In this toy gearbox the last gear is also half of an overload clutch. It must drive its shaft up to at least 0.1 N m and ride over, unharmed, at no more than 0.15.

Heights are from the housing's rim. The acetal shaft is 6.2 mm in diameter and has a flange whose underside is at z 16.9. Six dogs hang from it: 2.0 mm wide at the root, 0.4 high, with 30° ramps, reaching out to 5.6 mm from the axis. From below, a spring 8.6 mm across outside and 6.6 inside pushes our gear up with 27 N; its top end is at z 12.8.

The driving pinion is acetal, with 10 teeth of module 0.7 and a profile shift of +0.25. It lies 11.2 mm away, from z 12.1 to 16.9. Below z 12.1 its wheel reaches to 4.8 mm from our axis.

Greased; both directions; 400,000 a year.

A centre distance of 11.2 mm at module 0.7 gives 22 teeth, shifted -0.25 to match the pinion. Shaft and pinion are both acetal, so I choose nylon, PA6, for sliding and for teeth that take knocks.

The gear fills the 4.1 mm between spring and flange. When it rides over the dogs it drops 0.4 mm and still clears the wheel below by 0.3.

Six notches in the upper face match the dogs' ramps with 0.04 mm of play, so that they seat fully. They end about 0.8 mm inside the tooth roots, which leaves a closed ring. The mould's core forms them.

The bore is 6.3 mm, 0.1 over the shaft, because the gear turns there only in an overload.

At 0.15 N m the teeth carry 0.15/0.0077 = 19.5 N. Over 4.1 mm, with a form factor of 0.28, that is about 24 MPa.

The model, in CadQuery:

```python
"""Output gear. Loose on the output shaft; the spring holds it up against the dogs."""

from math import acos, cos, degrees, pi, radians, sin, tan
import cadquery as cq

LEAD_IN = 0.3
PRESSURE_ANGLE = 20
OUTPUT_TEETH = 22
OUTPUT_MODULE = 0.7
SHIFT, BACKLASH, DEDENDUM, ROOT_ROUND = 0.25, 0.15, 1.3, 0.3
OUTPUT_GEAR_Z = (12.8, 16.9)
OUTPUT_BORE = 6.3
DOGS, DOG_WIDTH, DOG_HEIGHT, DOG_RAMP, DOG_REACH = 6, 2.0, 0.4, 30, 5.6


def polar(radius, angle):
    return (radius * cos(radians(angle)), radius * sin(radians(angle)))


def bore(diameter, low, high):
    """A through hole along z with a lead-in at both ends."""
    radius = diameter / 2
    return (
        cq.Workplane("XZ")
        .polyline([(0, low), (radius + LEAD_IN, low), (radius, low + LEAD_IN), (radius, high - LEAD_IN), (radius + LEAD_IN, high), (0, high)])
        .close()
        .revolve(360, (0, 0, 0), (0, 1, 0))
    )


def gear_outline(module, teeth, shift=0.0, backlash=BACKLASH, dedendum=DEDENDUM):
    """Involute teeth of 20 degrees with rounded roots, the first on +x."""
    pitch_radius, angle = module * teeth / 2, radians(PRESSURE_ANGLE)
    base, root = pitch_radius * cos(angle), pitch_radius - (dedendum - shift) * module
    tip = pitch_radius + (1 + shift) * module
    thickness = module * (pi / 2 + 2 * shift * tan(angle)) - backlash / 2

    def half(radius):
        roll = acos(base / max(radius, base))
        return degrees(thickness / (2 * pitch_radius) + tan(angle) - angle - tan(roll) + roll)

    foot, step = root + ROOT_ROUND * module, 360 / teeth
    start = base if base > foot + 0.05 else foot
    middle = 0.55 * start + 0.45 * tip
    outline = cq.Workplane("XY").moveTo(*polar(foot, -half(start)))
    for centre in (k * step for k in range(teeth)):
        if start > foot:
            outline = outline.lineTo(*polar(start, centre - half(start)))
        outline = (
            outline
            .threePointArc(polar(middle, centre - half(middle)), polar(tip, centre - half(tip)))
            .threePointArc(polar(tip, centre), polar(tip, centre + half(tip)))
            .threePointArc(polar(middle, centre + half(middle)), polar(start, centre + half(start)))
        )
        if start > foot:
            outline = outline.lineTo(*polar(foot, centre + half(start)))
        outline = outline.threePointArc(polar(root, centre + step / 2), polar(foot, centre + step - half(start)))
    return outline.close()


def dogs(play=0.0):
    """The clutch's ramped teeth, which hang from the shaft's flange into the face of the gear."""
    top, half, depth = OUTPUT_GEAR_Z[1], DOG_WIDTH / 2 + play, DOG_HEIGHT + play
    tip = half - depth / tan(radians(DOG_RAMP))
    dog = (
        cq.Workplane("YZ")
        .polyline([(-half, top), (-tip, top - depth), (tip, top - depth), (half, top)])
        .close()
        .extrude(DOG_REACH + 4 * play)
    )
    part = dog
    for k in range(1, DOGS):
        part = part.union(dog.rotate((0, 0, 0), (0, 0, 1), k * 360 / DOGS))
    return part


underside, top = OUTPUT_GEAR_Z
result = (
    gear_outline(OUTPUT_MODULE, OUTPUT_TEETH, -SHIFT)
    .extrude(top - underside)
    .translate((0, 0, underside))
    .cut(dogs(play=0.04))
    .cut(bore(OUTPUT_BORE, underside, top))
)
```
